At the elbow of a palletizing robot, one end of the joint's pin must be held in the arm's fork, and a small levelling plate must turn on the same axis outside it. One part should do both. Distances run outward from the fork's outer face.

Inward: the fork's cheek has a 65 mm bore, 32 mm thick. The pin is 50 mm in diameter and ends 4.1 mm inside the face, with an M12 thread in its end. Behind the cheek a seal lip of 65 mm runs on this part, and a shim against the joint's bearing lies 47 mm in; this part presses on it to set the preload. A 4 mm dowel stands 2.5 mm out of the face at radius 36.75 and must stop it turning.

Outward: the plate's bearing pair, 30 x 62 x 30 mm, ends at 51.5 mm and is held by a washer. Levelling rods load it with up to 7.5 kN sideways; one acts on the plate in a plane 1 mm inside the fork's face, the other 70 mm outside it. 200 a year.

Every working surface is round about one axis, so I turn the piece from C45 bar and keep pin socket, spigot and journal concentric.

The spigot, 65 mm less 0.03, fills the fork's bore and reaches 47 mm in, where its end presses the shim. The same surface carries the seal's lip. A flange of 82 x 5 mm seats on the fork, and a blind socket in its underside takes the dowel. Inside, a floor 4 mm below the face stops just short of the pin, so the bolt draws the flange home first.

Outside, a 40 mm collar forms the bearing's shoulder at 21.5 mm. The 30 mm journal ends at 51.2, 0.3 short of the bearing, so the washer clamps the inner rings and not the journal. One M12 bolt through the middle holds everything.

The rods also tilt the plate, as they run on either side of it. I therefore reckon with the whole load in the outer rod, 70 - 21.5 = 48.5 mm from the journal's root: 7.5 kN x 48.5 mm on the bored section gives 363,750 / 2,540 = 143 N/mm². That is under half the yield of normalised C45, about 305 N/mm². But the load comes back with every bag, and at the sharp corner of the root C45 bears only some 80 N/mm² for ever. So the bolt must stay tight: it is an 8.8, tightened to about 80 N m with thread locker. Its 40 kN or so press the inner rings on the shoulder with 40,000 / 550 = 73 N/mm², against the 363,750 / 6,200 = 59 N/mm² that would open the joint. Rings and journal then bend as one 40 mm section, and the root sees 59 x 15 / 20 = 44 N/mm². With a slack bolt it would crack in time.

The model, in CadQuery:

```python
"""Trunnion cap. The elbow's far cap, with a journal for the levelling plate."""

import cadquery as cq

COVER_NIP = 0.5  # a bearing pair stands so far out of its seat, so that its cover clamps it
BOLT_HOLE = 13.5  # M12
FORK_IN, CAST_GAP = 76, 4  # half gaps; what swings in a fork stays so far from its cast faces

# the elbow's pivot, with 32010 bearings
PIN, SPIGOT, CHEEK, CAP = 50, 65, 32, 82
DOWEL = 4
SMALL_CHEEK = 20  # the nose's pivot, with 32007 bearings

SEAL_ROOM = 10
CAP_T = 5
CAP_FLOOR = 4
SEAT_STOCK = 2
SLIDING = 0.03
SHIM = 1
DOWEL_PLAY = 0.2
DOWEL_SOCKET = 3
FORK_GAP = CAST_GAP + SEAT_STOCK  # from a fork to the faced end of a bearings' housing
ELBOW_HALF = FORK_IN - FORK_GAP
NOSE_HALF = 64 - SEAT_STOCK


def cap_seat(half, cheek=CHEEK):
    return half + FORK_GAP + cheek


ROD_SEAT = 25 / 2 + 6.5  # from the rods' plane to the face that carries a pin
ELBOW_PLATE_T = 33
UPPER_ROD_X = cap_seat(NOSE_HALF, SMALL_CHEEK) + ROD_SEAT
ROD_X = UPPER_ROD_X + ELBOW_PLATE_T + 2 * ROD_SEAT
PAIR = (30, 62, 30)  # preloaded pair of angular contact bearings
TRUNNION_L = ROD_X - ROD_SEAT + COVER_NIP - cap_seat(ELBOW_HALF)
TRUNNION_COLLAR_D = 40

nose = SHIM - CHEEK - FORK_GAP - SEAL_ROOM
shoulder, end = TRUNNION_L - PAIR[2], TRUNNION_L - 0.3

# (diameter, z), from the bolt's hole over the spigot and the flange to the journal's end
profile = [
    (BOLT_HOLE, -CAP_FLOOR),
    (PIN + SLIDING, -CAP_FLOOR),
    (PIN + SLIDING, nose + 1),
    (PIN + SLIDING + 2, nose),
    (SPIGOT - SLIDING - 2, nose),
    (SPIGOT - SLIDING, nose + 1),
    (SPIGOT - SLIDING, 0),
    (CAP, 0),
    (CAP, CAP_T - 1),
    (CAP - 2, CAP_T),
    (TRUNNION_COLLAR_D, CAP_T),
    (TRUNNION_COLLAR_D, shoulder),
    (PAIR[0], shoulder),
    (PAIR[0], end - 1),
    (PAIR[0] - 2, end),
    (BOLT_HOLE, end),
]

dowel_socket = (
    cq.Workplane("XY")
    .moveTo((CAP + SPIGOT) / 4, 0)
    .circle((DOWEL + DOWEL_PLAY) / 2)
    .extrude(DOWEL_SOCKET)
)

cap = (
    cq.Workplane("XZ")
    .polyline([(d / 2, z) for d, z in profile])
    .close()
    .revolve(360, (0, 0, 0), (0, 1, 0))
    .cut(dowel_socket)
)

result = cap
```
